A lifting deck is kept in line by upright posts sliding in guide housings. This part holds one housing in the vehicle's frame.

Requirements:
- It sits between two parallel upright steel plates, 200 mm apart inside. The post's nominal axis is midway between them.
- The housing rests on its top face with a flange 190 in diameter and 20 thick. A body 120 in diameter hangs 62 below that face.
- The flange has four M12 through threads on a 166 circle, at 45° to the plates, reached only from below.
- The post's true position is known only once the deck is on. The housing must be able to shift 2.5 mm any way before it is fixed.
- Side force 8.2 kN in any direction, acting 18 mm below the top face.
- Make 120 a year.

The side force acts almost in the plane of the plate, so a flat piece welded between the two uprights is enough. I use S355, 200 × 200 × 20, laser-cut. It is welded along its underside only: the shifted flange comes within 100 − 95 − 2.5 = 2.5 mm of an upright, and a fillet on top would hold it off its seat.

The housing's float sets the holes. The 120 body passes a 126 bore, with 3 mm all round, and the M12 screws pass 17 mm holes, with 2.5 mm all round. The screws therefore limit the shift before the body touches. Large washers, 37 across and 3 thick, cover the wide holes. An M12 × 40 screw then leaves 40 − 20 − 3 = 17 mm in the flange's 20 mm thread.

Beside the bore two strips of 37 × 20 remain, and 8.2 kN over them is under 6 MPa. The four screw holes are drilled in a jig, and the plate is painted with the frame, except under the flange and under the washers, where it is masked and stays bare. In such wide holes only friction holds the housing: at 0.15, the side force asks for 8.2 / (4 × 0.15) = 14 kN from each screw. A tightened M12 of class 8.8 gives about 40 kN, but paint in the joint would creep and take much of that away.

CAD program (FreeCAD, mm):

```python
"""Guide plate. Its underside is z = 0, and the housing rests on z = 20; the uprights stand at y = -100 and y = 100."""

import math
import FreeCAD as App
import Part
from FreeCAD import Vector

LIFT_BAY = 200
GUIDE_PLATE = 20
GUIDE_BODY = (120, 62)
GUIDE_CIRCLE = 166
GUIDE_FLOAT = 2.5


def polar(radius, angle):
    return radius * math.cos(math.radians(angle)), radius * math.sin(math.radians(angle))


def circle_of(count, diameter, start=0.0):
    return [polar(diameter / 2, start + 360 * k / count) for k in range(count)]


GUIDE_HOLES = circle_of(4, GUIDE_CIRCLE, 45)


def holes(places, diameter):
    return [Part.makeCylinder(diameter / 2, GUIDE_PLATE + 2, Vector(x, y, -1)) for x, y in places]


plate = Part.makeBox(LIFT_BAY, LIFT_BAY, GUIDE_PLATE, Vector(-LIFT_BAY / 2, -LIFT_BAY / 2, 0))
plate = plate.cut(holes([(0, 0)], GUIDE_BODY[0] + 2 * GUIDE_FLOAT + 1))
plate = plate.cut(holes(GUIDE_HOLES, 12 + 2 * GUIDE_FLOAT))  # the housing floats until the deck is on, and is then screwed down from below

result = plate
Part.show(result)
```
